We need a foot for a light floor-standing pet toy of about 550 g. Four of them carry it on tile, wood or laminate, and they should resist sliding without marking the floor. Each goes into a round hole in the flat PP underside. The hole is 5 mm across at half depth, with a 0.3 mm lead-in below, and the panel is 2.3 mm thick. The panel's lower face must stand 4 mm above the floor. Above the panel there is at least 6 mm of free height.

A cat may stand on the housing right over one foot, so allow 55 N downward on a single foot. The foot has to go in by hand from below and stay in when the toy is dragged or wiped with a wet cloth. Quantity: 200,000 a year.

Grip, a floor that must not be marked and fitting by hand all point to silicone, pressed in a mould that parts along the foot's axis so that the barb draws freely.

The pad is 4 mm high. It is 13 mm across where it meets the panel and tapers to 11.2 mm at the floor, with a 1 mm round. About 9.6 mm of that is flat on the floor, or 72 mm², so 55 N gives 0.76 MPa. The pad will squash somewhat under that; how much is to be tested.

The neck is 5 mm across and 2.3 mm long, to fill the hole through the panel. Above it a barb of 6.4 mm overlaps the hole by 0.7 mm all round. It tapers to 3.6 mm at its tip, so it finds the hole and squeezes through. It rises only 2 mm above the panel, well inside the free height.

The part in CadQuery (millimetres):

```python
"""Foot."""

import cadquery as cq

OUTER_WALL = 2.3
BASE_Z = 4
TRACK_Z = BASE_Z + OUTER_WALL
FOOT_D = 13
FOOT_NECK_D = 5

neck = FOOT_NECK_D / 2
foot = (
    cq.Workplane("XZ")
    .polyline([
        (0, 0),
        (FOOT_D / 2 - 0.9, 0),
        (FOOT_D / 2, BASE_Z),
        (neck, BASE_Z),
        (neck, TRACK_Z),
        (neck + 0.7, TRACK_Z),
        (neck + 0.7, TRACK_Z + 0.4),
        (neck - 0.7, TRACK_Z + 2),
        (0, TRACK_Z + 2),
    ])
    .close()
    .revolve(360, (0, 0, 0), (0, 1, 0))
    .faces("<Z")
    .edges()
    .fillet(1)
)

result = foot
```
